Inside a quadcopter's hull, each arm's load must reach the centre frame, and its cables must get there too. Distances are along the arm from the craft's centre, in mm.
- Two frame blocks, each 6 thick with a 50.2 bore, grip the part at 82 and 127.
- A 3 mm dowel in the inner block enters from above, at 82, to set its roll.
- The arm's socket has a tail, 47.8 across, from 207 to 230, where its shoulder begins. The tail is bonded in and backed by two 3.2 mm blind rivets at 215, 30° to either side of the lowest point.
- Two 3.5 mm power leads and a 2.5 mm signal lead run inside.
- Landing: 380 N upward at 608. Sideways on the leg: 25 N m of twist.
- Quantity: 480 a year.

Bending, twist and a way for cables all ask for a round tube. Drawn 6061-T6 of 50 x 1 mm fits the blocks' bores with 0.1 mm of bond all round, and its 48 mm bore gives the socket's tail the same. It only has to be sawn and drilled.

The highest bending is at the outer face of the outer block, 130 mm from the centre: 380 x 0.478 = 182 N m. With a section modulus of 1,849 mm³ that is 98 MPa, well below the alloy's yield of about 240 MPa. The twist adds 25,000 / 3,698 = 7 MPa of shear.

The tube is 153 mm long. It starts at 77, which is 2 mm inboard of the inner block, and butts on the socket's shoulder at 230. One hole of 3.1 mm takes the dowel, and two of 3.3 mm take the rivets. All three are drilled in one jig, so that the socket's roll follows the dowel.

The model, in CadQuery:

```python
"""Spar. z runs outward along the arm from the tube's inner end, which is 77 mm from the craft's centre; x points up."""

import math

import cadquery as cq

STUB_END = 251
SPAR_D, SPAR_WALL, SPAR_START, SPAR_END = 50, 1, 77, -21
RIVET_HOLE = 3.3
RIVET_EDGE = 8
RIVET_BEARINGS = (150, 210)
SOCKET_FOOT = -44
SOCKET_RIVET_Z = SOCKET_FOOT + RIVET_EDGE
BLOCK_RADII = (82, 127)
SPAR_PIN_D = 3


def radial(z, bearing=0):
    """A place on a round piece with its z pointing away from the axis."""
    b = math.radians(bearing)
    return cq.Plane(origin=(0, 0, z), xDir=(0, 0, -1), normal=(math.cos(b), math.sin(b), 0))


def rivet_holes(*zs):
    return [(z, bearing, RIVET_HOLE) for z in zs for bearing in RIVET_BEARINGS]


SPAR_LENGTH = STUB_END + SPAR_END - SPAR_START
SPAR_HOLES = [(BLOCK_RADII[0] - SPAR_START, 0, SPAR_PIN_D + 0.1), *rivet_holes(STUB_END + SOCKET_RIVET_Z - SPAR_START)]
d = SPAR_D
wall = SPAR_WALL
length = SPAR_LENGTH
holes = SPAR_HOLES

part = cq.Workplane("XY").circle(d / 2).circle(d / 2 - wall).extrude(length)
for z, bearing, hole_d in holes:
    part = part.cut(cq.Workplane(radial(z, bearing)).circle(hole_d / 2).extrude(d))

result = part
```
